The front end piece of an 80 mm servo motor, 10,000 a year, carries the shaft and joins the motor to its machine. Measured rearward from the machine's face, it needs a 70 h7 pilot standing 3 mm forward, passage for four M5 screws on a 90 mm circle on the diagonals, and at 9 mm a joint, sealed to IP65, with a housing that has a 71 H7 bore and four M4 threads on an 82 mm circle, at 31° from horizontal, anticlockwise seen from behind, and every 90°. A 20 × 47 × 14 bearing lies from 5 to 19 mm and a 20 × 35 × 6 shaft seal from −2.5 to 3.5 mm, with a shaft circlip 26 mm across turning between them; the windings begin at 23.5 mm, and the bearing brings 455 N radially, 250 N of thrust forward and 90 N rearward.

Bearing, seal, pilot and housing must all run true to one axis, so I cast the form in A380 and turn those seats and the joint faces. The bearing seat and the rear spigot are cut in one holding.

The bearing is pressed into a 46.98 mm bore. A shoulder 3 mm high takes the forward thrust, and a circlip in a 49.5 mm groove takes the rearward. The hub round it is 54 mm outside, which leaves 3.5 mm of wall, or just over 2 mm at the groove, and it ends at 22.5 mm, 1 mm short of the windings.

Between pilot face and inner web the middle would be 8 mm thick. Four pockets, 5 mm deep, bring it to 3 mm, so it cools evenly in the die. Spokes 6 mm wide remain on the diagonals, towards the mounting screws. The flange is also cored from behind, clear of the M4 screws.

The spigot is 70.96 mm across and 5 mm long, with a 2 mm O-ring groove. The M4 heads sink into counterbores 4.2 mm deep, below the mounting face.

The part in CadQuery (millimetres):

```python
"""Front shield."""

from math import cos, radians, sin, sqrt

import cadquery as cq

FRAME = 80
HALF = FRAME / 2
NOTCH = 26  # half width of each face of the housing behind, whose corners are notched for the mounting screws
NOTCH_ROOT = 30  # where a notch's wall meets its 45 degree floor
DRAFT, CORE_DRAFT = 1, 1.5
STOCK = 0.5  # on the machined faces of the die castings
FLANGE_T = 9
FLANGE_R = 8
PILOT_D, PILOT_H = 69.98, 3
MOUNT_PCD, MOUNT_D, MOUNT_ANGLE = 90, 6, 45
TIE_PCD, TIE_ANGLE = 82, 31  # the screws that hold the body together
TIE_CBORE_D = 7.5
TIE_CBORE_DEPTH = 4.2
HOLE_EDGE = 0.3  # the break on the mouths of the flange's holes
POCKET_R0, POCKET_R1, POCKET_DEPTH, POCKET_CORNER, POCKET_FLOOR_R, SPOKE_W = 20, 31, 5, 1.8, 1, 6
CORING_R, CORING_RIM, CORING_BOSS_R = 36.5, 1.3, 5.5
CLEAR = {2.5: 2.9, 3: 3.4, 4: 4.5}  # clearance holes
BORE_D = 71
SPIGOT_L, SPIGOT_PLAY = 5, 0.04
CORD_GROOVE_W = 2
CORD_GROOVE_DEPTH = 1.15
LEAD_IN = 0.5
FRONT_BEARING, FRONT_BEARING_Z = (20, 47, 14), 5  # 6204
SEAL, SEAL_Z = (20, 35, 6), -2.5  # DIN 3760
FRONT_SEAT_R = (FRONT_BEARING[1] - 0.02) / 2  # N7
FRONT_HUB_D, FRONT_HUB_END, FRONT_WEB_Z = 54, 22.5, 5
BORE_RING_GROOVE = (49.5, 1.85)  # DIN 472, 47 x 1.75
FRONT_SHOULDER_Z = FRONT_BEARING_Z + FRONT_BEARING[2]


def polar(r, angle):
    return r * cos(radians(angle)), r * sin(radians(angle))


def circle_of(pcd, count, first):
    return [polar(pcd / 2, first + k * 360 / count) for k in range(count)]


MOUNT_HOLES = circle_of(MOUNT_PCD, 4, MOUNT_ANGLE)
TIE_HOLES = circle_of(TIE_PCD, 4, TIE_ANGLE)


def broken(outline):
    """The outline with its chamfers worked into plain points."""
    points = []
    for k, (r, z, *size) in enumerate(outline):
        if not size:
            points.append((r, z))
            continue
        for other in (outline[k - 1], outline[(k + 1) % len(outline)]):
            way = cq.Vector(other[0] - r, other[1] - z).normalized() * size[0]
            points.append((r + way.x, z + way.y))
    return points


def turned(outline):
    """The half section revolved about the shaft's axis."""
    return cq.Workplane("XZ").polyline(broken(outline)).close().revolve(360, (0, 0, 0), (0, 1, 0))


def quartered(quarters):
    """One outline from four quarters, each given as if it faced +x."""
    turns = [lambda x, y: (x, y), lambda x, y: (-y, x), lambda x, y: (-x, -y), lambda x, y: (y, -x)]
    return [turn(*point) for turn, quarter in zip(turns, quarters) for point in quarter]


def frame_outline(inset=0):
    half, notch, root = HALF - inset, NOTCH - inset, NOTCH_ROOT - inset * (sqrt(2) - 1)
    return quartered([[(half, -notch), (half, notch), (root, notch), (notch, root)]] * 4)


def spigot_outline(bore, root, way):
    """A spigot for that bore with its O-ring groove, from its root to its tip."""
    r, land = (bore - SPIGOT_PLAY) / 2, (SPIGOT_L - CORD_GROOVE_W) / 2
    floor, a, b = bore / 2 - CORD_GROOVE_DEPTH, root + way * land, root + way * (land + CORD_GROOVE_W)
    return [(r, root), (r, a), (floor, a), (floor, b), (r, b), (r, root + way * SPIGOT_L, LEAD_IN)]


def holes(places, d, z0, z1):
    return cq.Workplane("XY").workplane(offset=z0).pushPoints(places).circle(d / 2).extrude(z1 - z0)


def cones(places, d0, z0, d1, z1):
    cone = cq.Solid.makeCone(d0 / 2, d1 / 2, z1 - z0)
    return cq.Workplane("XY").workplane(offset=z0).pushPoints(places).eachpoint(lambda loc: cone.moved(loc), True)


SWING = FRAME  # a radius that clears every corner
FRONT_BORE_OUTLINE = [
    (SEAL[1] / 2, -PILOT_H, LEAD_IN), (SEAL[1] / 2, SEAL_Z + SEAL[2]), (SEAL[1] / 2 - 2, SEAL_Z + SEAL[2]),
    (SEAL[1] / 2 - 2, FRONT_BEARING_Z - 0.5), (FRONT_BEARING[1] / 2 - 3, FRONT_BEARING_Z - 0.5), (FRONT_BEARING[1] / 2 - 3, FRONT_BEARING_Z),
    (FRONT_SEAT_R, FRONT_BEARING_Z), (FRONT_SEAT_R, FRONT_SHOULDER_Z),
    (BORE_RING_GROOVE[0] / 2, FRONT_SHOULDER_Z), (BORE_RING_GROOVE[0] / 2, FRONT_SHOULDER_Z + BORE_RING_GROOVE[1]),
    (FRONT_SEAT_R, FRONT_SHOULDER_Z + BORE_RING_GROOVE[1]), (FRONT_SEAT_R, FRONT_HUB_END, LEAD_IN)]
SPIGOT_BORE_R = 33


def flange_pocket(mouth):
    """The pocket that faces -x."""
    apex = SPOKE_W / sqrt(2)
    sketch = (
        cq.Sketch()
        .circle(POCKET_R1)
        .circle(POCKET_R0, mode="s")
        .polygon([(-apex, 0), (-apex - HALF, HALF), (-apex - HALF, -HALF), (-apex, 0)], mode="i")
        .reset()
        .vertices()
        .fillet(POCKET_CORNER)
        .reset()
    )
    return (
        cq.Workplane("XY")
        .workplane(offset=mouth)
        .placeSketch(sketch)
        .extrude(POCKET_DEPTH - PILOT_H - mouth, taper=4)
        .faces(">Z")
        .edges()
        .fillet(POCKET_FLOOR_R)
    )


def flange_coring(back):
    """Thins the flange from behind, from one screw's boss to the next, within the housing's outline.
    The grooves along the housing's sides, up to 2 mm deep, open into it by 0.7 mm, outside the O-ring."""
    boss_x = TIE_HOLES[1][0] + CORING_BOSS_R
    floor, root, corner = frame_outline(CORING_RIM)[2:5]
    sketch = (
        cq.Sketch()
        .polygon([(0, 0), floor, root, corner, (boss_x, corner[1]), (boss_x, 0), (0, 0)])
        .circle(CORING_R, mode="s")
        .reset()
        .vertices()
        .fillet(0.6)
        .reset()
    )
    return cq.Workplane("XY").workplane(offset=back).placeSketch(sketch).extrude(FRONT_WEB_Z - back, taper=CORE_DRAFT)


def front_shield_casting():
    front, back, tip, end = -PILOT_H - STOCK, FLANGE_T + STOCK, FLANGE_T + SPIGOT_L + STOCK, FRONT_HUB_END + STOCK
    seat, seal, hub = FRONT_BEARING[1] / 2 - STOCK, SEAL[1] / 2 - STOCK, FRONT_HUB_D / 2
    part = (
        cq.Workplane("XY")
        .workplane(offset=back)
        .placeSketch(cq.Sketch().rect(FRAME, FRAME).vertices().fillet(FLANGE_R).reset())
        .extrude(-back - STOCK, taper=DRAFT)
    )
    part = part.union(turned([(0, front), (PILOT_D / 2 + STOCK, front), (PILOT_D / 2 + STOCK + 0.2, -STOCK), (BORE_D / 2 + STOCK + 0.2, back),
                              (BORE_D / 2 + STOCK, tip), (0, tip)]))
    # room for the end windings, then the bearing hub and four ribs
    part = part.cut(turned([(0, FRONT_WEB_Z), (SPIGOT_BORE_R - 1.3, FRONT_WEB_Z), (SPIGOT_BORE_R - 0.5, FRONT_WEB_Z + 0.8), (SPIGOT_BORE_R, tip), (0, tip)]))
    part = part.union(turned([(0, FRONT_WEB_Z), (hub + 1.3, FRONT_WEB_Z), (hub + 0.5, FRONT_WEB_Z + 0.8), (hub, end), (0, end)]))
    ribs = (
        cq.Workplane("XY")
        .workplane(offset=FRONT_WEB_Z)
        .polarArray((hub + SPIGOT_BORE_R) / 2, 0, 360, 4)
        .rect(SPIGOT_BORE_R - hub + 2, 3)
        .extrude(FLANGE_T - FRONT_WEB_Z + 3, taper=3)
    )
    part = part.union(ribs)
    part = part.cut(turned([(0, front), (seal, front), (seal - 0.3, SEAL_Z + SEAL[2] - STOCK), (seal - 2.2, SEAL_Z + SEAL[2] - STOCK),
                            (seal - 2, FRONT_BEARING_Z + STOCK), (seat - 0.4, FRONT_BEARING_Z + STOCK, 0.5), (seat, end), (0, end)]))
    # four pockets between the spokes
    pocket, coring = flange_pocket(front), flange_coring(back)
    for k in range(4):
        part = part.cut(pocket.rotate((0, 0, 0), (0, 0, 1), k * 90))
        part = part.cut(coring.rotate((0, 0, 0), (0, 0, 1), k * 90))
    part = part.cut(cones(MOUNT_HOLES, MOUNT_D - 0.6, -STOCK, MOUNT_D - 1.1, back))
    return part.cut(cones(TIE_HOLES, TIE_CBORE_D - 1, -STOCK, TIE_CBORE_D - 1.4, TIE_CBORE_DEPTH - STOCK))


part = (
    front_shield_casting()
    .intersect(turned([*FRONT_BORE_OUTLINE, (SPIGOT_BORE_R - 1, FRONT_HUB_END), (SPIGOT_BORE_R - 1, FLANGE_T + SPIGOT_L),
                       *reversed(spigot_outline(BORE_D, FLANGE_T, 1)), (SWING, FLANGE_T), (SWING, 0),
                       (PILOT_D / 2, 0), (PILOT_D / 2, -PILOT_H, LEAD_IN)]))
    .cut(holes(MOUNT_HOLES, MOUNT_D, 0, FLANGE_T))
    .cut(holes(TIE_HOLES, CLEAR[4], 0, FLANGE_T))
    .cut(holes(TIE_HOLES, TIE_CBORE_D, 0, TIE_CBORE_DEPTH))
)
for places, d in ((MOUNT_HOLES, MOUNT_D), (TIE_HOLES, TIE_CBORE_D)):
    part = part.cut(cones(places, d + 2 * HOLE_EDGE, 0, d - 2 * HOLE_EDGE, 2 * HOLE_EDGE))

result = part
```
